The lower half of a drone's battery case, pulled out rearward by hand. Distances are rearward from the case's front face, sideways from the middle, and up from the deck.

- Bay: front stop at 0; guides 149.9 mm apart and 7 mm high; runners 1 mm high at ±47.
- Upper half: meets this one 23 mm up, 225 x 150 mm, with a tongue 1.3 mm long and 0.65 mm thick, set in by 0.85 mm.
- Two spring plungers, M8 x 1 with 21 mm of thread, act downward at 233, ±21.
- Plug: 34 x 12 mm, at the front, in the middle, 23 mm up.
- Cells: two stacks, 195 x 71 x 35.4 mm each, from 25.2 mm. Live tabs reach forward to 21.7 mm, through a 1 mm plate on the cells' ends. A monitor board, 120 mm wide and 20 mm high, stands upright on the case's floor from 18.3 to 10.3 mm.
- Pack mass 2.4 kg. One hand may pull with 40 N on one side.
- Flame-retardant; -15 to 45 °C; 500 a year.

Cells call for a flame-retardant, tough plastic: PC-ABS V0, injection moulded, so case, handles and latch seats are one piece. Walls are 1.5 mm, and a step in the rim takes the upper half's tongue.

Each side has a handle that reaches 34 mm out. The fingers pull on a 3 x 8 mm rib, with 20.5 mm between it and the case. Spanning 58 mm alone, with fixed ends, it would see about 26 MPa at 40 N; a tie to the outer bar in its middle shortens the span. The handle's outer side bar splays, and where the rib meets it, it begins 73.1 to 73.6 mm from the middle. A rib that ended at 73.5 mm would have only about 60 % of its section joined, and below that a slit of up to 0.2 mm, which can't be moulded. So the rib runs on to 75.5 mm, about 2 mm into the bar, and its whole section is joined. Webs take handles and latches down to the floor's level.

The plungers screw into 14 mm bosses, 21 mm tall, threaded after moulding to their full length.

Inside, a 1.6 mm bulkhead, 24 mm high, stands between live tabs and monitor, 1.2 mm from the tabs and 0.6 mm from the board. It tops the board by 4 mm; the tabs of each stack's two upper cells lie above it, 7 mm or more from the board. Ribs behind it stop the plate on the cells' ends, so the stacks can't slide forward onto the bulkhead. Its root is rounded against cracking.

CAD program (CadQuery, mm):

```python
"""Battery tray. The origin is the middle of the rim, 112.5 mm behind the case's front face and 23 mm above the deck; x points forward, z up."""

import math
import cadquery as cq

DRAFT = 1  # outer faces of mouldings
CORE_DRAFT = 0.6  # bores, ribs and bosses
SHUT_DRAFT = 4  # notches where the mould's halves shut on each other
RIB_COVE = 0.6
PACK_L = 225
PACK_W = 150
PACK_HALF = 22
PACK_WALL = 1.5
PACK_CORNER, SEAM_STEP, SEAM_DEPTH = 7, 0.8, 1.4  # the lid's tongue lies in a step of the tray
CELL_SIZE = (195, 71, 5.9)
CELL_X = -10.2
HOLDER_X, HOLDER_SIZE = CELL_X + CELL_SIZE[0] / 2, (140, 38, 1)  # it is stuck to the cells' front ends, so their length scatters at the rear, where there is room
BULKHEAD_X, BULKHEAD_SIZE, BULKHEAD_RIBS = 92.8, (1.6, 136, 24), (35.6, 66)  # it walls the tabs off from the monitor, and its ribs stop the holder
PLUG_SIZE = (12, 34, 12)
LATCH_OUT = 8
LATCH_Y = 21
LATCH_BOSS = 14
LATCH_THREAD = 8
HANDLE_OUT, HANDLE_YS, HANDLE_BAR, HANDLE_H = 35, (11, 73), 4, 8
HANDLE_BOW, HANDLE_SPLAY, HANDLE_RIB, BRIDGE_OUT = 5, 5, 22, 16
FINGER_RIB, HANDLE_TIE = 3, 3  # the fingers pull on this rib, which is tied to the bar in its middle


def tan(degrees):
    return math.tan(math.radians(degrees))


def rounded(corners, z=0):
    """A wire through corners (x, y, radius), of which the first is sharp."""
    points = [cq.Vector(x, y, 0) for x, y, _ in corners]
    outline = cq.Workplane("XY", origin=(0, 0, z)).moveTo(points[0].x, points[0].y)
    for k in range(1, len(points)):
        point, radius = points[k], corners[k][2]
        if radius == 0:
            outline = outline.lineTo(point.x, point.y)
            continue
        back, on = (points[k - 1] - point).normalized(), (points[(k + 1) % len(points)] - point).normalized()
        half = math.acos(back.dot(on)) / 2
        run = radius / math.tan(half)
        start, end = point + back * run, point + on * run
        middle = point + (back + on).normalized() * (radius / math.sin(half) - radius)
        outline = outline.lineTo(start.x, start.y).threePointArc((middle.x, middle.y), (end.x, end.y))
    return outline.close().val()


def boss(d, height, at=(0, 0, 0), draft=CORE_DRAFT):
    """A drafted round boss or core pin, d across at its root; a negative height points down."""
    return cq.Workplane(obj=cq.Solid.makeCone(
        d / 2, d / 2 - abs(height) * tan(draft), abs(height), cq.Vector(*at), cq.Vector(0, 0, math.copysign(1, height))))


def rib(size, height, at, draft=CORE_DRAFT):
    """A drafted block, of that size at its root; a negative height points down."""
    less = 2 * abs(height) * tan(draft)
    return (
        cq.Workplane("XY", origin=at)
        .rect(size[0], size[1])
        .workplane(offset=height)
        .rect(size[0] - less, size[1] - less)
        .loft(ruled=True)
    )


PACK_FLOOR = PACK_WALL - PACK_HALF


def pack_plan(inset):
    return cq.Sketch().rect(PACK_L - 2 * inset, PACK_W - 2 * inset).vertices().fillet(PACK_CORNER - inset)


def pack_body(wall=0):
    """A drafted, round-edged block that hangs from z = 0; with wall, the room inside it."""
    return (
        cq.Workplane("XY")
        .placeSketch(pack_plan(wall))
        .extrude(PACK_HALF - wall, taper=DRAFT)
        .faces(">Z")
        .edges()
        .fillet(4 - wall)
        .rotate((0, 0, 0), (1, 0, 0), 180)
    )


def plug_notch():
    deep = PLUG_SIZE[2] / 2 + 0.05
    return rib((6, PLUG_SIZE[1] + 0.1 + 2 * deep * tan(SHUT_DRAFT)), -deep, (PACK_L / 2, 0, 0), SHUT_DRAFT)


def make_handle():
    """The handle and latch boss of the +y side."""
    rear, (inner, outer) = -PACK_L / 2, HANDLE_YS
    loop = [
        [
            (rear + 6, inner + inset, 0),
            (rear - HANDLE_OUT + HANDLE_BOW + inset, inner + inset, 8 - inset),
            (rear - HANDLE_OUT + inset, (inner + outer) / 2, 70 - inset),
            (rear - HANDLE_OUT + HANDLE_BOW + inset, outer + HANDLE_SPLAY - inset, 8 - inset),
            (rear + 6, outer - inset, 0),
        ]
        for inset in (0, 0.2, HANDLE_BAR, HANDLE_BAR - 0.2)
    ]
    outside, inside = (
        cq.Workplane(obj=cq.Solid.makeLoft([rounded(top), rounded(low, -HANDLE_H)], True))
        for top, low in (loop[:2], loop[2:])
    )
    handle = outside.cut(inside)
    # its ends lie some 2 deep in the side bars, of which the outer one splays
    handle = handle.union(rib((FINGER_RIB, outer - inner + 1), -HANDLE_H, (rear - HANDLE_RIB, (inner + outer + 4) / 2, 0)))
    handle = handle.union(rib(
        (HANDLE_OUT - HANDLE_RIB - HANDLE_BAR / 2, HANDLE_TIE), -HANDLE_H,
        (rear - (HANDLE_OUT + HANDLE_RIB - HANDLE_BAR / 2) / 2, (inner + outer + 2) / 2, 0)))
    handle = handle.union(boss(LATCH_BOSS, 1 - PACK_HALF, (rear - LATCH_OUT, LATCH_Y, 0)))
    # webs take latch and handle to the floor
    handle = handle.union(rib((8, 3.6), 1 - PACK_HALF, (rear, LATCH_Y, 0)))
    for y in (inner + HANDLE_BAR / 2, outer - HANDLE_BAR / 2):
        handle = handle.union(rib((10, 1.8), 2 - PACK_HALF, (rear - 1, y, 0)))
    return handle


def make_battery_tray():
    rear, stop = -PACK_L / 2, HOLDER_X + HOLDER_SIZE[2] + 0.1
    handle = make_handle()
    tray = pack_body().union(handle).union(handle.mirror("XZ"))
    tray = tray.union(rib((3, 2 * HANDLE_YS[0] + 2), 2 - HANDLE_H, (rear - BRIDGE_OUT, 0, 0)))
    tray = tray.cut(pack_body(PACK_WALL)).cut(plug_notch())
    tray = tray.cut(cq.Workplane("XY").placeSketch(pack_plan(SEAM_STEP)).extrude(-SEAM_DEPTH))

    # the bulkhead, with its root rounded
    tray = tray.union(rib(BULKHEAD_SIZE[:2], BULKHEAD_SIZE[2], (BULKHEAD_X, 0, PACK_FLOOR)))
    root = cq.selectors.BoxSelector(
        (BULKHEAD_X - 1.5, -BULKHEAD_SIZE[1] / 2 - 1, PACK_FLOOR - 0.5),
        (BULKHEAD_X + 1.5, BULKHEAD_SIZE[1] / 2 + 1, PACK_FLOOR + 0.5),
        boundingbox=True,
    )
    tray = tray.edges(root).fillet(RIB_COVE)
    for y in BULKHEAD_RIBS:
        for side in (-1, 1):
            tray = tray.union(rib((BULKHEAD_X - stop, 1.4), BULKHEAD_SIZE[2] - 6, ((BULKHEAD_X + stop) / 2, side * y, PACK_FLOOR)))

    threads = (
        cq.Workplane("XY")
        .pushPoints([(rear - LATCH_OUT, side * LATCH_Y) for side in (-1, 1)])
        .circle(LATCH_THREAD / 2)
        .extrude(-PACK_HALF)
    )
    return tray.cut(threads)


result = make_battery_tray()
```
